- Spins crop spray into droplets under a drone.
- Datum: the nozzle motor's lower face, on its shaft's axis, z up.
- Shaft: 6 mm, with a flat 2.5 mm from the axis. It ends at z = -15.5 and is tapped M3 from below.
- A fixed shroud, 78 mm across, reaches down to z = -11.
- Liquid comes down inside a fixed ring round the shaft, 16 mm bore and about 20 mm outside, whose lower edge is at z = -14.3. Up to 4 litres a minute.
- Speed up to 10,000 rpm, varied to change droplet size. The motor gives 0.12 N m.
- Droplets must leave clear of the shroud.
- Must resist crop chemicals and be replaceable with one screw.
- 1,000 a year.

Acetal resists the liquid, runs true from the mould and is light enough for a small motor. At 82 mm across, the disc reaches 2 mm past the shroud all round, and its rim moves at 43 m/s at full speed.

The floor is 2 mm thick and lies 1.2 mm below the feed ring, so liquid spreads out evenly through that gap. From 12 mm radius, 24 low ribs carry it round and outward. Without them it would slip on the smooth floor. The rim rises 2 mm above the floor, and the liquid climbs it and leaves at the edge.

The hub is 11 mm across and stands inside the feed ring with 2.5 mm of room. Its bore has a flat that matches the shaft's, so the single M3 screw only holds the disc on and carries no torque.

The model, in build123d:

```python
"""Spray disc. Ribs carry the liquid to the rim, where it leaves as droplets."""

import math
from build123d import *

CLEAR = {3: 3.4, 4: 4.5, 5: 5.5}
UP = (0, 0, 1)
NOZZLE_SHAFT = 6
NOZZLE_FLAT = 2.5
FEED_RING = 16
DISC_D, DISC_Z, DISC_T, DISC_HUB, DISC_RIBS = 82, -17.5, 2, 11, 24  # heights from the motor's face


def sin(degrees):
    return math.sin(math.radians(degrees))


def tan(degrees):
    return math.tan(math.radians(degrees))


def rounding(before, corner, after, radius):
    """Start, middle and end of the arc that rounds a corner."""
    a, b = (before - corner).normalized(), (after - corner).normalized()
    half = a.get_angle(b) / 2
    return corner + a * (radius / tan(half)), corner + (a + b).normalized() * (radius / sin(half) - radius), corner + b * (radius / tan(half))


def outline(points, plane=Plane.XY):
    """A face on the plane through corners (u, v) or (u, v, radius), facing the plane's way."""
    if sum(a[0] * b[1] - b[0] * a[1] for a, b in zip(points, [*points[1:], points[0]])) < 0:
        points = points[::-1]
    spots = [Vector(*p[:2]) for p in points]
    arcs = [rounding(spots[i - 1], s, spots[(i + 1) % len(spots)], points[i][2]) if len(points[i]) > 2 else (s,) for i, s in enumerate(spots)]
    edges = []
    for arc, following in zip(arcs, [*arcs[1:], arcs[0]]):
        if len(arc) > 1:
            edges.append(Edge.make_three_point_arc(*arc))
        if (arc[-1] - following[0]).length > 1e-6:
            edges.append(Edge.make_line(arc[-1], following[0]))
    return plane * Face(Wire(edges))


def rectangle(u0, u1, v0, v1, radius=0, plane=Plane.XY):
    return outline([(u, v, radius) if radius else (u, v) for u, v in ((u0, v0), (u1, v0), (u1, v1), (u0, v1))], plane)


def disc(d, at=(0, 0, 0), normal=UP):
    return Face(Wire.make_circle(d / 2, Plane(at, z_dir=normal)))


def rod(at, along, d, length, d_end=None):
    plane = Plane(at, z_dir=along)
    return Solid.make_cone(d / 2, d_end / 2, length, plane) if d_end else Solid.make_cylinder(d / 2, length, plane)


def about_z(profile):
    return outline(profile, Plane.XZ)


def shaft_flat(play):
    """The nozzle shaft's end, with its flat."""
    return disc(NOZZLE_SHAFT + 2 * play) - rectangle(NOZZLE_FLAT + play, NOZZLE_SHAFT, -NOZZLE_SHAFT, NOZZLE_SHAFT)


floor = DISC_Z + DISC_T
with BuildPart() as part:
    revolve(about_z([(0, DISC_Z), (DISC_D / 2 - 6, DISC_Z), (DISC_D / 2, DISC_Z + 3), (DISC_D / 2, DISC_Z + 4), (DISC_D / 2 - 2, DISC_Z + 4),
                     (DISC_D / 2 - 6.5, floor),
                     (DISC_HUB / 2, floor), (DISC_HUB / 2 - 0.2, DISC_Z + 11), (0, DISC_Z + 11)]), Axis.Z)
    rib = Solid.extrude_taper(rectangle(FEED_RING / 2 + 4, DISC_D / 2 - 3, -0.6, 0.6, plane=Plane.XY.offset(floor - 0.2)), (0, 0, 2), 2)
    with PolarLocations(0, DISC_RIBS):
        add(rib)
    extrude(Pos(0, 0, floor) * shaft_flat(0.01), 9.5, dir=UP, taper=-0.6, mode=Mode.SUBTRACT)
    add(rod((0, 0, DISC_Z), UP, CLEAR[3], DISC_T), mode=Mode.SUBTRACT)

result = part.part
```
